A drone's battery pack slides in from the tail and must lock there until a thumb releases it. This part closes the pack and does the locking. Datum: table z = 0, centreline x = 0, +y toward the tail; mm.

- Case: ABS, rim at z 18.5, 1.0 wall, 22.4 wide from y -18.5, widening to 31.4 in a tail cap that ends at y 37.4.
- Cell: x ±10, y -6.4 to 33.6, top at z 17.35, its long edges rounded by 1.5; leave 1 mm for swelling.
- Charging board: top at z 15.2, y -17.3 to -7.6, x ±10. It must be held down, and gives off 0.4 W. Its output socket, x ±4.2 and y -18.5 to -11.9, reaches up to z 18.2.
- Drone: two pegs at (0, ±15.8) and, behind y 21, two ribs outside x ±8.2 come down to z 19.75. A circuit board at z 20.9 reaches back to y 18. The tail wall's inner face is at y 32.5, over an opening 14.8 wide whose top edge is at z 22.6.
- Release by 3 to 6 N of thumb pressure, without overbending.
- 200,000 a year.

Room for a latch exists only behind y 18, so the lid is a flat 1.0 mm plate with its top at z 19.5, and the latch rises from it just behind the circuit board.

The latch is a tongue 14 mm wide, thinning from 1.45 to 1.1 mm. Its barb stands 0.65 mm above the opening's edge and catches the tail wall with 0.3 mm of end play. Pressed at the tail end, about 16 mm from its root, it should let go at about 4 N, which is to be tested. That bends the root to 4 x 16 / 4.9 mm³ = 13 MPa, which ABS takes many times. The tongue then lands on the lid, so it can't be overbent.

ABS is moulded with one slide, drawn toward the tail, to form the gap under the tongue. The plate stays closed over the cell. Five slots over the charger let its heat out, four pegs hold the board down, and six tabs locate the lid in the case.

Square tabs would hang to within 0.5 mm of the cell's rounded edges, half the room that swelling needs. Their lower inner edges are therefore bevelled by 0.7 mm, which leaves 1.1 mm upward, the way a pouch cell swells.

The lid is welded to the case's rim by ultrasound. Flat on flat, the seam would melt slowly and unevenly, so the plate's underside has a ridge that melts first, 0.3 mm high and 0.6 mm wide at its base, along the middle of the rim. It is broken where the case is notched for the output socket and, on the +x side, for the Micro-USB socket. Before the ridge melts, the tabs already reach 0.5 mm into the case and keep the lid from shifting sideways. Lengthwise the two pegs at x 5 do so, with about 0.15 mm of play each way between the case's front wall and a wall behind the board. The welding horn can't press on the 14 mm of seam under the tongue's tail end; a trial weld must show that the ridge melts there too.

The part in CadQuery (millimetres):

```python
"""Battery lid. It is closed over the cell. The latch stands above it, and the tongue's stroke ends on the lid, over the cap's rear wall."""

from math import radians, tan
import cadquery as cq

WALL = 1.0
DRAFT = 0.6
CORNER_R = 0.5
PLAY = 0.1
FAR = 60  # length of a cut that runs right through
TAIL_Y = 30.3
CANOPY_END = 33.5
PACK_HALF, PACK_FRONT, PACK_SEAM, PACK_WALL = 11.2, -18.5, 18.5, 1.0
PACK_TOP = PACK_SEAM + WALL
CAP_FRONT, CAP_END, CAP_HALF = TAIL_Y - 0.04, 37.4, 15.7  # tail cap: front, end, half width
CAP_PLAN = (CAP_HALF, (11.5, 36.3), CAP_END)  # half width, knee and end
LATCH_HALF, LATCH_FOOT, LATCH_ROOT, LATCH_TOP, LATCH_THICK = 7, 18.3, 20.5, 22.3, (1.45, 1.1)  # thickness at root and tip
LATCH_BARB = 0.95
END_PLAY = 0.3
BOARD = 0.8
GUARD_Z = 14.4
GUARD_Y = (-17.3, -7.6)
TAB_BEVEL = 0.7  # leaves the cell room to swell
RIDGE_HIGH, RIDGE_WIDE, RIDGE_TIP = 0.3, 0.6, 0.1  # weld ridge: height, and width at its base and tip
NOTCH_HALF, NOTCH_Y = 4.7, (-16.8, -8.1)  # gaps in the rim: half the output socket's, and the Micro-USB socket's


def lean(height, angle=DRAFT):
    return height * tan(radians(angle))


def block(x0, x1, y0, y1, z0, z1):
    return cq.Workplane("XY").box(x1 - x0, y1 - y0, z1 - z0, centered=False).translate((x0, y0, z0))


def pin(at, d, root, tip, draft=DRAFT):
    """A round post of diameter d at its tip, drafted toward its root."""
    high = root - tip
    return cq.Workplane(obj=cq.Solid.makeCone(d / 2, d / 2 + lean(high, draft), high, cq.Vector(*at, tip), cq.Vector(0, 0, 1)))


def case_plan(z, inset=0.0):
    """The battery case seen from above, without its tail cap."""
    return (
        cq.Workplane("XY", origin=(0, (PACK_FRONT + CAP_END - 3) / 2, z))
        .rect(2 * (PACK_HALF - 1.5), CAP_END - 3 - PACK_FRONT - 2 * 1.5)
        .offset2D(1.5 - inset)
        .val()
    )


def cap_plan(z, inset=0.0):
    """The tail cap seen from above."""
    half, knee, end = CAP_PLAN
    right, left = (
        cq.Edge.makeTangentArc(
            cq.Vector(side * half, CAP_FRONT, z), cq.Vector(-side * 0.08, 1, 0), cq.Vector(side * knee[0], knee[1], z)
        )
        for side in (1, -1)
    )
    front = cq.Edge.makeLine(cq.Vector(-half, CAP_FRONT, z), cq.Vector(half, CAP_FRONT, z))
    rear = cq.Edge.makeThreePointArc(cq.Vector(*knee, z), cq.Vector(0, end, z), cq.Vector(-knee[0], knee[1], z))
    plan = cq.Wire.assembleEdges([front, right, rear, left])
    return plan.offset2D(-inset, "intersection")[0] if inset else plan


def plate():
    """The case's outline at the seam, one wall thick."""
    case, cap = (
        cq.Workplane("XY", origin=(0, 0, PACK_SEAM)).add(plan(PACK_SEAM)).toPending().extrude(WALL)
        for plan in (case_plan, cap_plan)
    )
    corners = cq.selectors.BoxSelector(
        (-PACK_HALF - 0.5, CAP_FRONT - 0.2, PACK_SEAM), (PACK_HALF + 0.5, CAP_FRONT + 0.2, PACK_TOP)
    )
    return case.union(cap).edges("|Z").edges(corners).fillet(CORNER_R)


def pack_vents(z):
    """Air rises through them past the charger, in the floor and in the lid."""
    return (
        cq.Workplane("XY", origin=(-1, sum(GUARD_Y) / 2 - 0.4, z))
        .rarray(2.2, 1, 5, 1)
        .slot2D(6.4, 1, 90)
        .extrude(WALL)
    )


def latch_width():
    top = LATCH_TOP + LATCH_BARB
    foot = LATCH_HALF + lean(top - PACK_TOP)
    return (
        cq.Workplane("XZ")
        .polyline([(-foot, PACK_TOP), (foot, PACK_TOP), (LATCH_HALF, top), (-LATCH_HALF, top)])
        .close()
        .extrude(-FAR)
    )


def latch_gap():
    """The room between the closed lid and the latch's tongue."""
    root, tip = (LATCH_TOP - thick for thick in LATCH_THICK)
    return (
        cq.Workplane("YZ")
        .polyline([(LATCH_ROOT, PACK_TOP + 0.3), (CAP_END, PACK_TOP + 0.14), (FAR, PACK_TOP), (FAR, tip + 0.3), (CAP_END, tip), (LATCH_ROOT, root)])
        .close()
        .extrude(LATCH_HALF + 1, both=True)
        .edges("|X")
        .edges("<Y")
        .fillet(0.4)
    )


def rim_slab(root, tip):
    """A slab under the plate; its edge lies root inside the rim's edge at the seam, and tip inside it at the ridge's tip."""
    levels = ((PACK_SEAM - RIDGE_HIGH, tip), (PACK_SEAM, root))
    case, cap = (
        cq.Workplane(obj=cq.Solid.makeLoft([plan(z, inset) for z, inset in levels], True))
        for plan in (case_plan, cap_plan)
    )
    return case.union(cap)


def weld_ridge():
    """It runs along the middle of the case's rim, and melts into the seam. It is drawn as moulded."""
    middle = PACK_WALL / 2
    return (
        rim_slab(middle - RIDGE_WIDE / 2, middle - RIDGE_TIP / 2)
        .cut(rim_slab(middle + RIDGE_WIDE / 2, middle + RIDGE_TIP / 2))
        .cut(block(-NOTCH_HALF, NOTCH_HALF, PACK_FRONT - 1, PACK_FRONT + 1.5, PACK_SEAM - 1, PACK_SEAM + 1))
        .cut(block(PACK_HALF - 1.5, PACK_HALF + 1, *NOTCH_Y, PACK_SEAM - 1, PACK_SEAM + 1))
    )


catch, barb = CANOPY_END - WALL - END_PLAY, LATCH_TOP + LATCH_BARB
latch = (
    cq.Workplane("YZ")
    .polyline([
        (LATCH_FOOT - 0.6, PACK_TOP), (CAP_END - 0.5, PACK_TOP), (CAP_END - 0.55, LATCH_TOP), (CAP_END - 0.8, barb - 0.2), (CAP_END - 1.6, barb - 0.2), (CAP_END - 2, LATCH_TOP),
        (catch, LATCH_TOP), (catch, barb), (catch - 0.5, barb), (catch - 3, LATCH_TOP), (LATCH_ROOT - 0.8, LATCH_TOP),
    ])
    .close()
    .extrude(LATCH_HALF + 1, both=True)
    .intersect(latch_width())
    .cut(latch_gap())
)

front_bevel = (
    cq.Workplane("YZ")
    .polyline([(PACK_FRONT - 1, PACK_TOP - 1), (PACK_FRONT + 3, PACK_TOP + 1), (PACK_FRONT - 1, PACK_TOP + 1)])
    .close()
    .extrude(FAR, both=True)
)
part = plate().cut(front_bevel).cut(pack_vents(PACK_SEAM)).union(latch)

inner = PACK_HALF - PACK_WALL - PLAY
for y in (0, 14, 26):  # tabs that locate the lid
    tab = block(inner - 0.9, inner, y - 2, y + 2, PACK_SEAM - 0.8, PACK_SEAM)
    tab = tab.faces("<Z").edges("<X").chamfer(TAB_BEVEL)
    part = part.union(tab).union(tab.mirror("YZ"))

part = part.union(weld_ridge())

for at in ((-8.8, GUARD_Y[0] + 1.2), (-8.2, GUARD_Y[1] - 0.8), (5, GUARD_Y[0] + 0.55), (5, GUARD_Y[1] - 0.6)):  # pegs that hold the protection board down
    part = part.union(pin(at, 1.1, PACK_SEAM, GUARD_Z + BOARD))

result = part
```
